Three belt pulleys in a machine slide onto keyed shafts and must not creep off the end. One retaining piece should fit them all, 600 a year.

- Largest shaft: 20 mm, with a keyway in the pulley reaching 12.8 mm from the axis. Smallest: 14 mm.
- Each shaft ends 0.5 mm inside the pulley's outer face and has an M5 thread, 13.5 mm deep, on its axis.
- The key carries the torque. The belt pushes the pulley sideways with up to 160 N.
- The key must not work its way out.
- Light oil mist, and frequent reversals.

A plain disc does this: 28 mm across, 3 mm thick, with a 5.5 mm hole for an M5 screw. Its 14 mm radius covers even the corners of the deepest keyway by 0.8 mm, so the key is shut in, and it suits the smaller shaft too.

Because the shaft ends 0.5 mm short, the disc bears on the pulley and not on the shaft. It then works as a small bending plate. The belt's 160 N is little for it, but the screw's preload counts for more: I estimate 140 MPa at the hole's edge for each kN. I would therefore tighten to about 1 kN and secure the screw with thread locker.

S235 plate, laser-cut, is enough. Tumbling takes off the burr that would hold the disc off the pulley, and zinc protects it.

The part in build123d (millimetres):

```python
"""Pulley retainer."""

from build123d import *

CLEARANCE = {3: 3.2, 4: 4.5, 5: 5.5, 6: 6.6, 8: 9, 12: 13.5}
PULLEY_WASHER_D, PULLEY_WASHER_T = 28, 3


def outline(plane, points):
    """A polygon; a third number rounds that corner."""
    with BuildSketch(plane) as drawn:
        Polygon(*(point[:2] for point in points), align=None)
        for u, v, r in (point for point in points if len(point) > 2 and point[2]):
            fillet(drawn.vertices().sort_by_distance((u, v, 0))[0], r)
    return drawn.sketch


def turned(profile, mode=Mode.ADD):
    """A profile of (diameter, z), revolved about z."""
    revolve(outline(Plane.XZ, [(d / 2, z) for d, z in profile]), Axis.Z, mode=mode)


bore = CLEARANCE[5]
d = PULLEY_WASHER_D
width = PULLEY_WASHER_T

with BuildPart() as part:
    turned([(bore, 0), (d, 0), (d, width), (bore, width)])

result = part.part
```
